- The bottom plate of a robot's torso: it carries the battery and passes the upper body's load to the waist.
- Datum: the middle of its underside; x sideways, y to the back.
- The waist's arm bolts on below, from x = 41 to 80, with holes for M5 at x = 60 and 73, y = ±20, and one for M4 at x = 66, y = 0.
- The battery, 148 x 75 mm, stands on top, with M4 threads at (-55, ±28) and (66, 0).
- Frame plates stand against its front and back, 76 mm apart, with holes for M4 at x = -66, 0 and 66, 5 mm up.
- The chest cover's lugs meet its ends at x = ±80, with M3 screws at y = -10, 5 mm up.
- Loads: 102 N m fore and aft; 235 N of weight, up to 120 mm off centre toward -x.
- 50 a year.

Neighbours on four sides fix the outline at 160 x 76 mm, so thickness and openings are what is left to choose.

The edges take M4 and M3 threads at mid-height, and the waist's M5 screws need about 9 mm of thread. Ten millimetres serves both. The fore-and-aft moment pulls 102 / 0.040 / 2 = 1.3 kN on each M5 screw.

Two windows of 44 x 38 mm under the battery take out 90 g of 330. Beside them 38 mm of width remains. With the weight far to the other side, the plate bends there with about 35 N m, or 55 MPa, even if the frame plates gave no help. 6061 bears that four times over, so dearer 7075 would gain nothing.

The plate is milled, and its holes are drilled in a jig.

The part in build123d (millimetres):

```python
"""Torso floor. z = 0 is the robot's sole, so the plate's underside lies at z = 1162; x and y are the brief's."""

import math
from build123d import *

X, Y, Z = Vector(1, 0, 0), Vector(0, 1, 0), Vector(0, 0, 1)
DOWN = (Align.CENTER, Align.CENTER, Align.MAX)
PITCH = {1.6: 0.35, 2: 0.4, 2.5: 0.45, 3: 0.5, 4: 0.7, 5: 0.8, 6: 1, 8: 1.25, 10: 1.5}  # ISO 261; every machine screw is class 10.9 or better and goes in with medium thread locker
CLEARANCE = {1.6: 1.8, 2: 2.2, 2.5: 2.8, 2.9: 3.4, 3: 3.4, 4: 4.5, 5: 5.5, 6: 6.6, 8: 9}
COUNTERBORE = {1.6: 3.5, 2: 4.4, 2.5: 5.2, 2.9: 6.2, 3: 6.2, 4: 7.6, 5: 9.5, 6: 11, 8: 14}


class Screws:
    """Like screws. The points lie where the thread starts, way points to the heads, and grip is what they clamp."""

    def __init__(self, d, length, grip, way, points, kind="ISO4762"):
        self.d, self.length, self.grip, self.way, self.kind = d, length, grip, Vector(way), kind
        self.points = [Vector(p) for p in points]

    def at(self, height):
        return [p + self.way * height for p in self.points]

    def clearance(self, sunk=0):
        """Cuts the holes of a clamped piece, with counterbores so deep."""
        drill(self.at(self.grip), self.way, CLEARANCE[self.d], self.grip)
        if sunk:
            drill(self.at(self.grip + sunk), self.way, COUNTERBORE[self.d], sunk)

    def thread(self, through=0):
        """Cuts the tapped holes: through so much metal, or blind with room for the tap."""
        if self.kind == "TAPPING":
            return drill(self.points, self.way, 0.8 * self.d, self.length - self.grip + 1.5)
        depth = through or math.ceil(2 * (self.length - self.grip + 1.6 * PITCH[self.d])) / 2
        drill(self.points, self.way, self.d, depth)
        if not through:
            drill(self.points, self.way, self.d - PITCH[self.d], depth + 2 * PITCH[self.d])

    def tapped(self, depth):
        """The same holes, as a bought unit lists them."""
        return [{"male": False, "d": self.d, "pitch": PITCH[self.d], "from": list(a), "to": list(b)} for a, b in zip(self.points, self.at(-depth))]


FLOOR_LOW = 1162
FLOOR_TOP = 1172
FLOOR_HALF = 80
FRAME_IN = 38
FRAME_SHEET = 5
WAIST_ARM_SCREWS = Screws(5, 20, 11, -Z, [(x, y, FLOOR_LOW) for x in (60, 73) for y in (-20, 20)])
FLOOR_SCREWS = [Screws(4, 12, FRAME_SHEET, Y * k, [(x, k * FRAME_IN, FLOOR_LOW + 5) for x in (-66, 0, 66)]) for k in (-1, 1)]
BATTERY_SCREWS = Screws(4, 16, FLOOR_TOP - FLOOR_LOW, -Z, [(-55, y, FLOOR_TOP) for y in (-28, 28)])
BATTERY_BOLT = Screws(4, 25, BATTERY_SCREWS.grip + WAIST_ARM_SCREWS.grip, -Z, [(66, 0, FLOOR_TOP)])  # all three lie clear of the waist's motor, which sits under the plate
FINGERS = {"index": -1.5, "middle": -0.5, "ring": 0.5, "little": 1.5}
FLANK_SCREWS = [Screws(3, 8, 3, X * k, [(k * FLOOR_HALF, -10, FLOOR_LOW + 5)]) for k in (-1, 1)]


def at_z(z):
    return Plane.XY.offset(z)


def drill(points, way, d, depth):
    """Cuts holes that start at the points and run against way."""
    with Locations(*(Plane(p, z_dir=way) for p in points)):
        Cylinder(d / 2, depth, align=DOWN, mode=Mode.SUBTRACT)


def block(x, y, z, mode=Mode.ADD):
    """A box between pairs of coordinates."""
    with Locations((sum(x) / 2, sum(y) / 2, sum(z) / 2)):
        Box(abs(x[1] - x[0]), abs(y[1] - y[0]), abs(z[1] - z[0]), mode=mode)


def about(half, middle=0):
    return middle - half, middle + half


def through(link, seat):
    """Not used for this plate; nor are FINGERS, moves() and grip()."""
    return [(link, seat.at + seat.way * z, seat.way) for z in (seat.module.z_cap - 1, seat.module.rise - seat.module.bore / 2)]


def moves(hand="", **values):
    return {f"{hand} {joint.replace('_', ' ')}".strip(): value for joint, value in values.items()}


def grip(hand, stroke):
    return moves(hand, **dict.fromkeys(FINGERS, stroke), thumb=0.7 * stroke)


with BuildPart() as floor:
    block(about(FLOOR_HALF), about(FRAME_IN), (FLOOR_LOW, FLOOR_TOP))
    with BuildSketch(at_z(FLOOR_LOW)):
        with Locations((-40, 0), (14, 0)):
            RectangleRounded(44, 38, 9)
    extrude(amount=FLOOR_TOP - FLOOR_LOW, mode=Mode.SUBTRACT)
    WAIST_ARM_SCREWS.thread(FLOOR_TOP - FLOOR_LOW)
    BATTERY_SCREWS.clearance()
    BATTERY_BOLT.clearance()
    for screws in FLOOR_SCREWS + FLANK_SCREWS:
        screws.thread()

result = floor.part
```
